Four lifting points near the corners of a transformer tank carry the whole filled unit, 1,085 kg, on a crane. An even lift puts 2.7 kN on each. Design for 5.3 kN, as unequal slings can leave two points with everything.

The part sits in the angle between the tank's upright steel band and the rim above it. Measure outward from the band's face and down from the rim's underside:
- The rim projects 44 mm.
- The cover's skirt hangs from 48 to 54 mm out, and its edge is 6 mm down. The cover must come off freely.
- The band is free to 48 mm down, where the wall sheet begins.

The sling's eye is up to 22 mm thick. It is hooked in from below, pulls upward round the skirt, and must not slip out when it slackens. Stay within 130 mm of the band. Outdoor use; 2,400 a year.

An upward pull in the corner under a rim suits a flat hook set on edge. It is laser-cut from 12 mm S235 plate, tumbled to break its edges, welded to band and rim, and painted.

The mouth opens downward and is 26 mm wide, with 11 mm rounds at its top for a 22 mm sling. The outer lip reaches 31 mm below the mouth's top, so a slack sling must drop that far before it can escape.

The root is 47 mm deep and ends 1 mm above the wall sheet. With 5.3 kN straight up in the middle of the mouth, 37 mm out, it sees 5,322 × 37 / (12 × 47² / 6) = 45 MPa. The yield of 235 MPa leaves room for the sling's outward lean round the skirt. The first 28 mm of the top edge bears on the rim.

From there the top edge slopes down. It passes about 1.3 mm under the inner edge of the cover's skirt, so the cover lifts off freely.

The part in OpenSCAD (millimetres):

```openscad
// Tank hook. Hangs in the corner between band (y = 0) and rim (z = 0); the sling enters from below.

$fn = 96;

HOOK_T = 12;
HOOK_REACH = 80;
HOOK_DROP = 62;
HOOK_ROOT = 47;
HOOK_SHOULDER = 19;
HOOK_THROAT = 31;
HOOK_MOUTH = [24, 50];

function xy(corner) = [corner[0], corner[1]];
function unit(v) = v / norm(v);

// The arc of radius r that rounds corner p, between its neighbours a and b.
function rounded(a, p, b, r) =
    let (
        u = unit(a - p),
        w = unit(b - p),
        half = acos(u * w) / 2,
        centre = p + unit(u + w) * r / sin(half),
        start = p + u * r / tan(half) - centre,
        from = atan2(start[1], start[0]),
        sweep = -sign(cross(u, w)) * (180 - 2 * half),
        steps = ceil($fn * abs(sweep) / 360)
    )
    [for (i = [0 : steps])
        let (angle = from + sweep * i / steps)
        centre + r * [cos(angle), sin(angle)]];

// A closed outline through [u, v], or [u, v, radius] where the corner is rounded.
module outline(corners) {
    n = len(corners);
    polygon([
        for (i = [0 : n - 1])
            let (corner = corners[i])
            each len(corner) == 3
                ? rounded(xy(corners[(i + n - 1) % n]), xy(corner), xy(corners[(i + 1) % n]), corner[2])
                : [corner]
    ]);
}

near = HOOK_MOUTH[0];
far = HOOK_MOUTH[1];

module hook() {
    rotate([90, 0, 90])
        linear_extrude(height = HOOK_T, center = true)
            outline([
                [0, 0],
                [0, -HOOK_ROOT],
                [near, -HOOK_ROOT, 4],
                [near, -HOOK_THROAT, 11],
                [far, -HOOK_THROAT, 11],
                [far, -HOOK_DROP, 10],
                [HOOK_REACH, -HOOK_DROP, 14],
                [HOOK_REACH, -HOOK_SHOULDER, 22],
                [near + 4, 0]
            ]);
}

hook();
```
